At the tail of a cargo box both side walls end in a raw edge of 2 mm aluminium sheet. Boxes slid in over the floor knock against it, and a 1.9 kg tailgate shuts toward it. Each edge needs a guard, 80 a year.

- Datum: the wall's rear end, its outer face, and its foot.
- The wall is 350 mm high; a trim covers its top 20 mm.
- Holes of 4.1 mm in the wall, 12 mm ahead of its end, at heights 50, 165 and 280 mm.
- The closed tailgate stands 3.5 mm behind the wall's end.
- The tailgate's hinge begins 28 mm inward from the outer face.
- A staple on the outer face begins 35 mm ahead of the end.
- It stays outdoors and should look finished. Left and right should be one item in the store.

An equal angle wraps the edge: one leg on the wall's outer face, the other across its end. The 25 x 25 x 2 mm stock size reaches 23 mm forward and 23 mm inward of the wall's outer face, so it clears both staple and hinge. Its 2 mm leg leaves 1.5 mm to the closed gate.

It is sawn to 330 mm, up to the trim, from 6063-T6 and powder coated black. The saw and the drill leave sharp edges where hands load the box, and the model draws them sharp: they must be broken by 0.2 to 0.5 mm before coating. The three rivet holes lie 14 mm from the heel. They are drilled 4.3 mm, because powder closes them to about 4.16 mm and a 4 mm rivet must still enter without masking.

The holes are symmetrical about the middle, 50 mm from either end. Turned upside down, the same piece serves the other side.

The model, in FreeCAD:

```python
"""Rear corner, as it stands on the right wall: x forward, y inward, z up from the wall's foot.
The origin is the angle's heel, 2 mm behind the wall's end and 2 mm outside its outer face.
"""

import FreeCAD as App
import Part
from FreeCAD import Vector

COATED_RIVET_HOLE = 4.3  # 4.16 under the powder

BOX_H = 350
BOX_T = 2
TRIM_H = 20
CORNER_RIVETS = (50, 165, 280)


def angle_bar(leg, start, end, t=BOX_T):
    """Equal angle along z, its heel on the axis."""
    corners = [(0, 0), (leg, 0), (leg, t), (t, t), (t, leg), (0, leg)]
    points = [Vector(x, y, start) for x, y in corners]
    profile = Part.Face(Part.makePolygon(points + points[:1]))
    return profile.extrude(Vector(0, 0, end - start))


def make_rear_corner():
    piece = angle_bar(25, 0, BOX_H - TRIM_H)
    holes = [
        Part.makeCylinder(COATED_RIVET_HOLE / 2, BOX_T, Vector(14, 0, z), Vector(0, 1, 0))
        for z in CORNER_RIVETS
    ]
    return piece.cut(holes)


result = make_rear_corner()
Part.show(result)
```
